- Keeps wiping water and solvent from creeping behind a display frame on a cabinet door.
- The frame has a groove in its back, 5 mm wide and 2 mm deep. Its middle line is a rectangle of 266 × 204 mm with 4 mm corners, centred on the frame.
- The frame is screwed down until its back lies flat on the door, a smooth steel sheet. All ten M3 screws are inside the groove's loop.
- The gasket stays in the frame when that is taken off.
- 5 to 40 °C; no pressure, only splashes.
- One per machine, 300 a year.

Only splashes have to be stopped, and the ten small screws shouldn't have to pull hard on a long frame. That calls for soft closed-cell foam. EPDM withstands water and the odd solvent wipe, and the closed cells don't soak.

I cut it from 3 mm sheet. In the 2 mm groove it is squeezed by a third when the frame meets the door. The band is 4 mm wide, which leaves 0.5 mm on each side to spread into. Its section of 4 × 3 = 12 mm² is still more than the groove's 10, so solid rubber would hold the frame off the door, while foam gives way.

The ring is die-cut in one piece, 270 × 208 mm outside, so there is no joint to leak. A 4 mm band is wide enough to handle without tearing, and it is glued into the groove.

The part in FreeCAD (millimetres):

```python
"""Bezel gasket."""

import FreeCAD as App
import Part
from FreeCAD import Vector


def grown(outline, by):
    """A rounded rectangle, so much larger all round."""
    length, width, radius = outline
    return length + 2 * by, width + 2 * by, radius + by


DISPLAY_SEAL = 3
BEZEL_GROOVE = (266, 204, 4)
BEZEL_GASKET = (DISPLAY_SEAL, grown(BEZEL_GROOVE, 2), grown(BEZEL_GROOVE, -2))


def rounded_plate(thickness, outline):
    length, width, radius = outline
    plate = Part.makeBox(
        length, width, thickness, Vector(-length / 2, -width / 2, 0)
    )
    upright = [
        edge
        for edge in plate.Edges
        if abs(edge.Vertexes[0].Z - edge.Vertexes[-1].Z) > thickness / 2
    ]
    return plate.makeFillet(radius, upright)


def flat_gasket(thickness, outside, window):
    return rounded_plate(thickness, outside).cut(rounded_plate(thickness, window))


result = flat_gasket(*BEZEL_GASKET)
Part.show(result)
```
